Where the pump shaft leaves the dry box of a pool robot, we need a housing for its seals. It must also cool the motor, which loses 11 W, into the water streaming past above.

Measure up from the housing's foot, which rests on a 2 mm aluminium plate with the motor beneath. The motor's spigot, 10 mm across, reaches 2 mm above the foot and sets the centre. Two M3 screws, 12.5 mm to either side, come from above through housing and plate into the motor, with 7.5 mm sealing washers under their heads. The lid around you has a smooth bore of 36 mm from 2.2 to 10 mm, which must be sealed against 25 kPa.

The shaft is 5 mm, turning at 2,800 rpm, with two lip seals 5 x 15 x 6. The impeller begins at 27 mm. Chlorinated water wets everything above the lid's seal. Make 20,000 a year.

Sealing and cooling both point to metal, and to one piece turned on one axis. I choose aluminium 6061, which needs hard anodising against chlorinated water.

The foot has a recess of 10.06 mm, 2.5 deep, which centres on the spigot with 0.5 mm left above it. The flange is 35.9 mm across and 8 thick. Its groove, 33 mm at the bottom, holds a 2 mm O-ring 4.5 mm above the foot, inside the lid's smooth bore.

Above it stands a boss with a 15 mm seat for both seals, ending at 22.5 mm and so 4.5 below the impeller. The boss is only 17.2 mm across, because the screw washers begin 8.75 mm from the axis. That leaves a wall of 1.1 mm round the seals.

Flange top and boss give about 1,560 mm² to the water. At roughly 1,000 W/m²K the 11 W raise the surface by 7 K, to be tested.

The two screw holes are drilled in a jig after turning.

The model, in OpenSCAD:

```openscad
// Pump gland. Centres the pump's seals on its motor's spigot, and leads the motor's 11 W into the intake water: with grease on both faces of the pump plate, the motor's face stays within 10 K of the pool.

$fn = 96;
eps = 0.01;

PUMP_FACE_Z = 180;
PLATE_T = 2;
PUMP_PCD = 25;
PUMP_SPIGOT = [10, 4];
GLAND_Z = PUMP_FACE_Z + PLATE_T;
GLAND_D = 35.9;
GLAND_T = 8;
GLAND_BOSS = 17.2;
GLAND_LENGTH = 22.5;
GLAND_GROOVE = [33, 2.65, 4.5];
GLAND_SEAT = 15;
GLAND_BORE = 7;
GLAND_HOLE = 3.2;
GLAND_RECESS = [PUMP_SPIGOT[0] + 0.06, PUMP_SPIGOT[1] - PLATE_T + 0.5];
PUMP_SEAL_Z = 191.5;

r = GLAND_D / 2;
boss = GLAND_BOSS / 2;
end = GLAND_LENGTH;
groove = GLAND_GROOVE[0];
width = GLAND_GROOVE[1];
at = GLAND_GROOVE[2];
seals = PUMP_SEAL_Z - GLAND_Z;
seal = GLAND_SEAT / 2;
shaft = GLAND_BORE / 2;
spigot = GLAND_RECESS[0] / 2;
recess = GLAND_RECESS[1];

// A section of (radius, z) corners, to revolve about Z.
module profile() {
    polygon([
        [spigot + 0.3, 0], [r - 0.3, 0], [r, 0.3],
        [r, at - width / 2], [groove / 2, at - width / 2],
        [groove / 2, at + width / 2], [r, at + width / 2],
        [r, GLAND_T - 0.6], [r - 0.6, GLAND_T],
        [boss, GLAND_T], [boss, end],
        [seal + 0.4, end], [seal, end - 1], [seal, seals],
        [shaft, seals], [shaft, recess],
        [spigot, recess], [spigot, 0.3]
    ]);
}

// A straight hole or rod along z.
module bore(d, a, b) {
    translate([0, 0, a])
        cylinder(d = d, h = b - a);
}

difference() {
    rotate_extrude()
        profile();
    for (x = [-PUMP_PCD / 2, PUMP_PCD / 2])
        translate([x, 0, 0])
            bore(GLAND_HOLE, -eps, GLAND_T + eps);
}
```
